A range sensor looks out through the shin cover of a robot, just under the knee. Give it a frame that looks like a kneecap and keeps knocks off the sensor's two eyes.

Heights are from the eyes' centre line. The eyes are 10 mm across, 22 mm apart, and stand 0.5 mm proud of the shin. The shin's surface is curved both ways: 69 mm ahead of the leg's axis at -17 mm, 66.5 mm at zero and 64 mm at +15 mm, with about the same half-widths, and slightly squarer than an ellipse. The thigh's cover begins at +16 mm and overhangs the shin by 6 mm.

The frame sits on the painted shin for good and is wiped daily. No working load beyond knocks. We fit 300 a year.

The back of this piece must lie on a surface that curves both ways, and 300 small pieces a year don't justify a mould. Sintered PA12, painted, gives that shape without a tool.

The outline is a trapezoid with its corners rounded to 2 mm: 72 mm wide at the bottom, 62 mm at the top and 32 mm high. Its upper edge is at +15 mm, 1 mm under the thigh's cover.

The outer face follows the shin about 4 mm further out. That stays inside the thigh's 6 mm overhang, and sinks the eyes about 3.5 mm behind the face, where a chair or a knee doesn't reach them. The back keeps 0.15 mm off the shin for adhesive, so no screws show.

Two 10.4 mm holes, 22 mm apart, clear the eyes by 0.2 mm all round.

The part in CadQuery (millimetres):

```python
"""Knee cover."""

import math
import cadquery as cq

SIDES = LEFT, RIGHT = (-1, 1)  # along x
BOND = 0.15
DRAFT = math.tan(math.radians(2))
QUARTER, SKIRTING = 10, 10  # points on a quarter section; how far a form runs on past its seam
SHIN = ((220, 66, 66, 66, 2.3), (258, 68.5, 68, 68, 2.3), (310, 74, 71, 71, 2.3), (380, 77, 73, 73, 2.3), (440, 75, 72, 72, 2.3),
        (480, 71, 70, 70, 2.3), (505, 67, 67, 67, 2.3), (524, 63, 64, 64, 2.3), (548, 60, 61, 61, 2.3))
KNEE, KNEE_T = ((36, 491), (31, 523)), 4
SONAR_D = 10
SONAR_PITCH = 22
KNEE_SONAR_Z = 508


def flowing(rows):
    """The rows every half millimetre, on curves that pass through them and never overshoot."""
    steps = [math.hypot(b[0] - a[0], max(abs(v - u) for u, v in zip(a[1:4], b[1:4]))) for a, b in zip(rows, rows[1:])]
    rates = [[(v - u) / h for u, v in zip(a, b)] for a, b, h in zip(rows, rows[1:], steps)]
    slopes = [rates[0], *([2 * p * q / (p + q) if p * q > 0 else 0 for p, q in zip(a, b)] for a, b in zip(rates, rates[1:])), rates[-1]]
    fine = []
    for k, h in enumerate(steps):
        for t in (i / round(2 * h) for i in range(round(2 * h))):
            fine.append([(1 + 2 * t) * (1 - t) ** 2 * a + t * (1 - t) ** 2 * h * p + t * t * (3 - 2 * t) * b + t * t * (t - 1) * h * q
                         for a, b, p, q in zip(rows[k], rows[k + 1], slopes[k], slopes[k + 1])])
    return fine + [list(rows[-1])]


def grown(rows, by):
    """The rows of a cover that lies on the upper part of a body."""
    return tuple((z + by * (k / (len(rows) - 1)) ** 4, a + by, f + by, b + by, n) for k, (z, a, f, b, n) in enumerate(rows))


def spot(row, angle):
    """A point of a section, angle degrees from the middle of its front."""
    _, a, b, _, n = row
    s, c = abs(math.sin(math.radians(angle))), abs(math.cos(math.radians(angle)))
    u, v = (w * (s ** n + c ** n) ** (-1 / n) for w in (s, c))
    return (a - DRAFT * b * v) * u, -b * v


def outline(row):
    """Half a section, from seam to seam."""
    points = [spot(row, 90 * k / QUARTER) for k in range(QUARTER, -1, -1)]
    return points + [(-x, y) for x, y in points[-2::-1]]


def skin(rows):
    """The front of a body, lofted through its rows."""
    fine = flowing(rows)
    count = min(max(len(fine) // 24, 16), 36)
    sections = []
    for k in range(count + 1):
        row = fine[round(k * (len(fine) - 1) / count)]
        points = outline(row)
        edge = points[0][0] + DRAFT * SKIRTING
        y = points[1][1]
        rise = [(-DRAFT * abs(y), y), (-DRAFT * abs(y), -y)]
        section = (
            cq.Workplane("XY", origin=(0, 0, row[0]))
            .moveTo(edge, SKIRTING)
            .lineTo(*points[0])
            .spline(points[1:], tangents=rise, parameters=list(range(len(points))), scale=False, includeCurrent=True)
            .lineTo(-edge, SKIRTING)
            .close()
        )
        sections.append(section.val())
    return cq.Solid.makeLoft(sections)


def mirrored(points):
    return [*points, *((-x, z) for x, z in reversed(points))]


def make_knee_cover():
    """Frames the knee's range sensor. Heights here are from the floor, with the eyes' centre line at 508; the leg's axis is Z, and the front faces -Y."""
    eyes = (
        cq.Workplane("XZ")
        .pushPoints([(way * SONAR_PITCH / 2, KNEE_SONAR_Z) for way in SIDES])
        .circle((SONAR_D + 0.4) / 2)
        .extrude(100)
    )
    return (
        cq.Workplane("XZ")
        .polyline(mirrored(KNEE))
        .close()
        .extrude(100)
        .edges("|Y")
        .fillet(2)
        .intersect(cq.Workplane(obj=skin(grown(SHIN, KNEE_T))))
        .cut(cq.Workplane(obj=skin(grown(SHIN, BOND))))
        .cut(eyes)
    )


result = make_knee_cover()
```
